A microplate reader travels by parcel carrier. Its plate drawer runs on a screw that a push can drive back, so it must be tied to the chamber's front wall for the journey. The user removes the tie with a hexagon key and keeps it on the instrument's back. Positions are x from the middle and heights from the bench.

- Slot in the wall and its seal: x ±74, heights 61 to 92. The tie must lie inside it.
- Wall: M3 thread at x 70, height 86.5, in a lug that fills that corner of the wall's slot.
- Drawer nose, brought level with the wall's front face: M3 threads at x ±45, height 67.
- A pull loop on the nose, 28 mm wide with its top at height 67, sticks out 12 mm between those threads.
- The front door must shut over the tie; its back is 17.5 mm ahead of the wall.
- Stowed: three M3 nuts in the rear panel, in the same pattern, outside, wiped with 70% ethanol.
- Parcel shocks in every direction, to be proved by a shipping test.
- 1,000 a year.

Wall and drawer nose lie in one plane when the drawer is set for shipping, so a flat strip can tie them. It is laser cut from 1.5 mm stainless steel and not bent. Most of its life is spent on the outside of the rear panel, where it is wiped with ethanol; stainless steel needs no paint there that the screws would scratch.

Two screws hold the drawer and one the wall, which stops it sliding out, in or sideways. The holes are 3.4 mm for M3, and the same three fit the nuts on the rear panel.

The strip is 125.5 x 28 mm and stays 0.5 mm inside the slot's end and 1.5 mm inside its long edges, clear of the seal. A notch in the lower edge passes over the pull loop with 1 mm above it and 4.5 mm on each side. Above the notch 22.5 mm of height is left to join the two ends. Strip and screw heads are low enough for the door to shut over them.

CAD program (build123d, mm):

```python
"""Transport lock. For shipping it ties the drawer's nose to the front wall; in use it is stowed on the rear panel."""

from build123d import *

Z = Vector(0, 0, 1)
CUT = Mode.SUBTRACT
CLEAR = {2: 2.4, 2.5: 2.9, 3: 3.4, 4: 4.5}
SHEET = 1.5
SLOT_W, SLOT_ZS = 148, (61, 92)  # the drawer's way out
LOCK_HOLES = [(-45, 67), (45, 67), (70, 86.5)]
CARRIAGE_Z = 53
BLOCK_H = 10
NEST_Z = 4
PULL_W = 28


def at(points, way=Z):
    """Places on the points, with their z along way."""
    return [Plane(p, z_dir=way).location for p in points]


def level(points, z):
    return [(p[0], p[1], z) for p in points]


def rounded(points, r=0):
    """A polygon; r is one corner radius, or one for each corner."""
    with BuildSketch() as sketch:
        Polygon(*points, align=None)
        for point, radius in zip(points, r if isinstance(r, tuple) else [r] * len(points)):
            if radius:
                fillet(sketch.vertices().sort_by_distance((*point, 0))[0], radius)
    face = sketch.sketch.face()
    return face if face.normal_at().Z > 0 else -face


def prism(face, z0, z1, draft=0, mode=Mode.ADD, on=Plane.XY):
    """Extrudes the face from z0 to z1; with draft it narrows on the way."""
    face = face.moved(on.offset(z0).location)
    extrude(face if z1 > z0 else -face, abs(z1 - z0), taper=draft, mode=mode)


def pegs(d, length, points, way=Z, mode=Mode.ADD):
    with Locations(*at(points, way)):
        Cylinder(d / 2, length, align=(Align.CENTER, Align.CENTER, Align.MIN), mode=mode)


def holes(d, depth, points, way=-Z):
    pegs(d, depth, points, way, CUT)


left, right, low, high, pull = LOCK_HOLES[0][0] - 7, SLOT_W / 2 - 0.5, SLOT_ZS[0] + 1.5, SLOT_ZS[1] - 1.5, PULL_W / 2 + 4.5
over = CARRIAGE_Z + BLOCK_H + NEST_Z + 1
with BuildPart() as part:
    prism(rounded([(left, low), (-pull, low), (-pull, over), (pull, over), (pull, low), (right, low), (right, high), (left, high)], (3, 1, 1, 1, 1, 3, 3, 3)), 0, SHEET)
    holes(CLEAR[3], SHEET, level(LOCK_HOLES, SHEET))

result = part.part
```
